The upper end of a router's Z carriage needs a plate to hold the vertical screw, its motor mount and two guide shafts. Datum is the screw's axis at the plate's underside, y to the rear. The carriage body below is 135 wide, from y 49 to 101, with M5 threads at (±52, 55) and (±52, 95) and 6 mm dowels at (−25, 56) and (25, 94). The 16 mm shafts at (±50, 0) enter 5 mm and have M6 threads in their ends. The screw's bearing pair is 28 across and 16 tall, its outer rings free outside 24 mm; the 84 mm square mount covers its top 6 mm and has M5 screws on a 74 mm square. A chip guard lies against y −42, with M4 screws at x ±18. An M8 × 1 switch sits at (−59, −29); plugs 9.3 and 12.8 mm across pass at (−57, 36) and (0, 34.5). A fixed cover passes 27 mm up, behind y 46. Thrust reaches 2,120 N; 600 a year.

The bearing pair settles the thickness. Ten of its 16 mm lie in the plate, and a 2 mm ledge below them makes 12, well under the cover. The ledge runs in from 28 to 24 mm and touches only the outer ring. At full thrust its shear is 2,120/(π × 28 × 2) = 12 MPa.

Bearing pocket, shaft seats and dowel holes have to lie true to one another, so I mill the plate from 6061, from both sides, and keep the seats bare in anodising. The shaft seats are 5 mm deep, with 7 mm left above for the screws that pull the shafts up.

In outline it is 135 × 143: level with the mount in front, where the chip guard needs a flat edge, and with the carriage body behind. The M5 heads are sunk 5.4 mm. The two openings for leads are 10 and 14 mm and chamfered on both sides, so finished plugs pass and cables don't chafe.

The model, in CadQuery:

```python
"""Top plate."""

import cadquery as cq

SIDES = (-1, 1)
PITCH = {3: 0.5, 4: 0.7, 5: 0.8, 6: 1, 8: 1.25}
CLEAR = {3: 3.4, 4: 4.5, 5: 5.5, 6: 6.6, 8: 9}
SINK = {4: (8, 4.4), 5: (9.5, 5.4), 6: (11, 6.4)}  # counterbore: diameter, depth
THREAD = {3: 7, 4: 8, 5: 13, 6: 16, 8: 22}  # depth of a blind thread
RUN_OUT = 3  # pitches drilled beyond a blind thread
DOWEL_SLIP = 6.03
LEAD_IN = 0.5
X_AXIS_Y = 276
SHAFT_SEAT = 5
HEAD_W = 135
TOP_T = 12
BODY_T = 52
BODY_SCREWS, BODY_DOWELS = (104, 40), ((-25, -19), (25, 19))
Z_AXIS_Y, Z_SHAFT_D, Z_SHAFT_X = 201, 16, 50
HEAD_FRONT, HEAD_REAR = -42, X_AXIS_Y + BODY_T / 2 - Z_AXIS_Y  # the plate's front and rear edges, from the Z screw
SHIELD_SCREWS = (-18, 18)
FIXED_D = 28
BEARING_SEAT = 10
SHOULDER_D = 24
MOUNT_HOLES = 74
WAY_Y = -34.5
SWITCH_D = 8
Z_SWITCH = (-59, -29)
WAY_D, WIRE_WAY_D = 14, 10  # for a motor's plug, and for a switch's XH or PH plug, 9.3 across corners at most
Z_WIRE_WAY = (-57, 36)


def grid(width, height):
    return [(i * width / 2, j * height / 2) for i in SIDES for j in SIDES]


def behind_z_screw(points):
    """Places on the carriage body, measured from the Z screw."""
    return [(x, y + X_AXIS_Y - Z_AXIS_Y) for x, y in points]


Z_SHAFTS = [(side * Z_SHAFT_X, 0) for side in SIDES]
HEAD_SCREWS, HEAD_DOWELS = behind_z_screw(grid(*BODY_SCREWS)), behind_z_screw(BODY_DOWELS)

# Origin on the Z screw, in the underside
plate = (
    cq.Workplane("XY")
    .moveTo(0, (HEAD_FRONT + HEAD_REAR) / 2)
    .rect(HEAD_W, HEAD_REAR - HEAD_FRONT)
    .extrude(TOP_T)
)

# The bearing pocket, the cable ways and the shaft seats, all with chamfered rims
plate = (
    plate.faces(">Z").workplane(origin=(0, 0, 0))
    .hole(FIXED_D, BEARING_SEAT)
    .pushPoints([(0, -WAY_Y)]).hole(WAY_D)
    .pushPoints([Z_WIRE_WAY]).hole(WIRE_WAY_D)
    .faces("<Z").workplane(origin=(0, 0, 0))
    .pushPoints(Z_SHAFTS).hole(Z_SHAFT_D, SHAFT_SEAT)
    .faces("<Z or >Z").edges("%CIRCLE").chamfer(LEAD_IN)
)

# Plain holes and sunk screws, from the top
plate = (
    plate.faces(">Z").workplane(origin=(0, 0, 0))
    .hole(SHOULDER_D)
    .pushPoints(HEAD_SCREWS).cboreHole(CLEAR[5], *SINK[5])
    .pushPoints(HEAD_DOWELS).hole(DOWEL_SLIP)
    .pushPoints(Z_SHAFTS).hole(CLEAR[6])
    .pushPoints([Z_SWITCH]).hole(SWITCH_D)
    .pushPoints(grid(MOUNT_HOLES, MOUNT_HOLES)).hole(5)
)

# Blind threads for the shield, drilled deeper than they are tapped
shield_holes = [(x, 0) for x in SHIELD_SCREWS]
result = (
    plate.faces("<Y").workplane(origin=(0, 0, TOP_T / 2))
    .pushPoints(shield_holes).hole(4, THREAD[4])
    .pushPoints(shield_holes).hole(4 - PITCH[4], THREAD[4] + RUN_OUT * PITCH[4])
)
```
